We need 500,000 a year of the coloured deck that holds 96 pipette tips in a bench box. Take z = 0 at the box's ledges, and x and y from its centre.

The ledges are 1.5 mm wide, inside a mouth of 118.9 × 81.9 mm. Two partitions, 0.8 mm wide, also end at z = 0, at x = ±18. The box's rim is at z = 13. Each end wall, inner face x = ±59.8, has a window at y = 0: 5 mm wide, from z = 8.85 to 11.45. Above the rim, stay within x = ±59.3 and below z = 20, clear of the lid.

Tips stand in 8 rows of 12 at 9 mm pitch. Each has a 3.76 mm shank under a 5 mm collar, whose shoulder sits at z = 15.

A pipette presses one row with 100 N; sag is limited to 0.5 mm. The deck must stay down in use, yet come out by hand with at most 8 N a side. Emptied, it meets 121 °C steam.

Sag decides the underside. A plain 1.2 mm deck would be too soft, so ribs 1 mm wide and 6.5 mm deep run between every second row and column. Two more, at x = ±18, reach down to the partitions and cut the longest span to 41 mm. Skirt aprons stand on the ledges.

The holes are 4.0 mm with a slight countersink: loose on the shank, yet small enough to carry the collar.

Each end has a tab 25 mm wide and 1.2 mm thick. Its barb catches about 0.8 mm under the window's upper edge. The deck is notched behind the tab, so a pinch draws the barb clear before the deck's edge stops it. Braces keep the apron under the tab from twisting. The release force, estimated at 6.5 N at the stop, needs a test.

PP takes the steam and the bending, and injection moulding forms all 96 holes at once.

The part in FreeCAD (millimetres):

```python
"""Tray."""

import FreeCAD as App
import Part
from FreeCAD import Vector
from math import copysign, radians, tan

PITCH, COLUMNS, ROWS = 9, 12, 8  # the 96-well grid of ANSI/SLAS 4
WALL, RIB = 1.2, 0.8
DRAFT = 1
RIB_DRAFT = 0.5
SLOPE = tan(radians(DRAFT))
PLAY, LEAD = 0.25, 0.5  # running clearance and lead-in chamfers
BASE_W = 85
PARTITION_X = 2 * PITCH
TRAY_L, TRAY_W, TRAY_H, TRAY_R = 118.4, 81.4, 15, 3
STEP, STEP_Z = 0.6, 8.5
APRON_L, APRON_H, KEY_W = 80, 3.5, 3
END_APRON_L = 40
BRACE_L = 6
HOLE_D, HOLE_LEAD = 4, 0.15
HOLE_ANGLE = 30
TRAY_RIB, TRAY_RIB_H = 1, TRAY_H - STEP_Z
NOTCH_X, NOTCH_W = 56, 28  # the deck's edge stops a pinched tab before it yields
TAB_W, TAB_ROOT, TAB_TOP = 25, 4, 18
BARB_W, BARB_OUT, BARB_H, BARB_Z = 4, 1.4, 2.7, 11.2
TAB_X = (TRAY_L - WALL) / 2


def rounded_rectangle(length, width, radius, z):
    """A wire around the origin at height z."""
    x, y = length / 2, width / 2
    cx, cy = x - radius, y - radius
    up = Vector(0, 0, 1)
    return Part.Wire([
        Part.makeLine(Vector(x, -cy, z), Vector(x, cy, z)),
        Part.makeCircle(radius, Vector(cx, cy, z), up, 0, 90),
        Part.makeLine(Vector(cx, y, z), Vector(-cx, y, z)),
        Part.makeCircle(radius, Vector(-cx, cy, z), up, 90, 180),
        Part.makeLine(Vector(-x, cy, z), Vector(-x, -cy, z)),
        Part.makeCircle(radius, Vector(-cx, -cy, z), up, 180, 270),
        Part.makeLine(Vector(-cx, -y, z), Vector(cx, -y, z)),
        Part.makeCircle(radius, Vector(cx, -cy, z), up, 270, 360),
    ])


def slab(length, width, radius, z, height, draft):
    """A rounded block that narrows from z over height, up or down."""
    inset = abs(height) * tan(radians(draft))
    if radius:
        start = rounded_rectangle(length, width, radius, z)
        end = rounded_rectangle(length - 2 * inset, width - 2 * inset, radius - inset, z + height)
        return Part.makeLoft([start, end], True, True)
    x, y = length / 2, width / 2
    # A wedge narrows along its y axis, which is then turned up or down
    block = Part.makeWedge(-x, 0, -y, inset - y, inset - x, x, abs(height), y, y - inset, x - inset)
    block.rotate(Vector(0, 0, 0), Vector(1, 0, 0), copysign(90, height))
    block.translate(Vector(0, 0, z))
    return block


def tray_hull(inset):
    """The stepped outside of the tray; inset by the wall, it is the room under the deck."""
    lower, upper = [
        slab(TRAY_L - 2 * back, TRAY_W - 2 * back, TRAY_R - back, 0, top - inset, DRAFT)
        for back, top in ((inset, STEP_Z), (inset + STEP, TRAY_H))
    ]
    return lower.fuse(upper).removeSplitter()


def tray_notches():
    """The room in which each end tab bends."""
    notch = slab(NOTCH_W, NOTCH_W, WALL, TAB_TOP, TAB_ROOT - TAB_TOP, DRAFT)
    return [notch.translated(Vector(side * (NOTCH_X + NOTCH_W / 2), 0, 0)) for side in (-1, 1)]


def barb_flanks():
    """The room between the barbs' drafted sides."""
    return slab(TRAY_L + 2 * BARB_W, BARB_W, 0, BARB_Z, -BARB_Z, -3 * DRAFT)


under = TRAY_H - WALL

tab = slab(WALL, TAB_W, 0, TAB_ROOT, TAB_TOP - TAB_ROOT, RIB_DRAFT)
tab.translate(Vector(TAB_X - TAB_ROOT * SLOPE, 0, 0))
corners = [e for e in tab.Edges if e.CenterOfMass.z > TAB_TOP - 0.01 and abs(e.CenterOfMass.y) > TAB_W / 4]
tab = tab.makeFillet(WALL, corners)
# Barb: a flat hook above, a ramp below, and under that a land drafted toward the apron's edge
land, nose = TRAY_L / 2, TRAY_L / 2 + BARB_OUT
profile = [
    (TAB_X, LEAD),
    (land, LEAD),
    (land + BARB_Z * SLOPE, BARB_Z - BARB_H),
    (nose, BARB_Z - 2 * PLAY),
    (nose, BARB_Z),
    (TAB_X, BARB_Z),
    (TAB_X, LEAD),
]
barb = Part.Face(Part.makePolygon([Vector(x, -BARB_W, z) for x, z in profile]))
barb = barb.extrude(Vector(0, 2 * BARB_W, 0)).common(barb_flanks())
tab = tab.fuse(barb).removeSplitter()

tray = tray_hull(0)
tray = tray.makeFillet(STEP, [e for e in tray.Edges if e.CenterOfMass.z > TRAY_H - 0.01])
tray = tray.makeChamfer(LEAD, [e for e in tray.Edges if e.CenterOfMass.z < 0.01])
tray = tray.cut(tray_hull(WALL))
# The skirt is cut back at the corners, which leaves four aprons to stand on
gap = slab(TRAY_L, TRAY_W, 0, 0, APRON_H, 3 * DRAFT)
gap_x, gap_y = (APRON_L + TRAY_L) / 2, (END_APRON_L + TRAY_W) / 2
tray = tray.cut([gap.translated(Vector(x, y, 0)) for x in (-gap_x, gap_x) for y in (-gap_y, gap_y)])
tray = tray.cut(Part.makeCylinder(KEY_W / 2, BASE_W, Vector(0, -BASE_W / 2, 0), Vector(0, 1, 0)))
# Ribs between every second row and column; two reach down to the partitions
rib_l, rib_w = TRAY_L - 2 * (STEP + RIB), TRAY_W - 2 * (STEP + RIB)
row_rib = slab(rib_l, TRAY_RIB, 0, under - TRAY_RIB_H, TRAY_RIB_H, -RIB_DRAFT)
column_rib = slab(TRAY_RIB, rib_w, 0, under - TRAY_RIB_H, TRAY_RIB_H, -RIB_DRAFT)
deep_rib = slab(TRAY_RIB, TRAY_W - 2 * WALL + PLAY, 0, 0, under, -RIB_DRAFT)
ribs = [row_rib.translated(Vector(0, k * PITCH, 0)) for k in (-2, 0, 2)]
ribs += [column_rib.translated(Vector(k * PITCH, 0, 0)) for k in (-6, -4, 0, 4, 6)]
ribs += [deep_rib.translated(Vector(x, 0, 0)) for x in (-PARTITION_X, PARTITION_X)]
# Braces keep the end aprons from twisting under the tabs
brace = slab(BRACE_L, TRAY_RIB, 0, 0, under, -RIB_DRAFT)
brace_x = TAB_X - (BRACE_L + STEP) / 2
ribs += [brace.translated(Vector(x, y, 0)) for x in (-brace_x, brace_x) for y in (-PITCH, PITCH)]
tray = tray.fuse(ribs).removeSplitter()
tray = tray.cut(tray_notches())
tray = tray.fuse([tab, tab.rotated(Vector(0, 0, 0), Vector(0, 0, 1), 180)]).removeSplitter()

down = Vector(0, 0, -1)
sink = HOLE_LEAD / tan(radians(HOLE_ANGLE / 2))
hole = Part.makeCone(HOLE_D / 2 + HOLE_LEAD, HOLE_D / 2, sink, Vector(0, 0, TRAY_H), down)
hole = hole.fuse(Part.makeCylinder(HOLE_D / 2, 2 * WALL - sink, Vector(0, 0, TRAY_H - sink), down))
tray = tray.cut([
    hole.translated(Vector((i - (COLUMNS - 1) / 2) * PITCH, (j - (ROWS - 1) / 2) * PITCH, 0))
    for i in range(COLUMNS)
    for j in range(ROWS)
])

result = tray
Part.show(result)
```
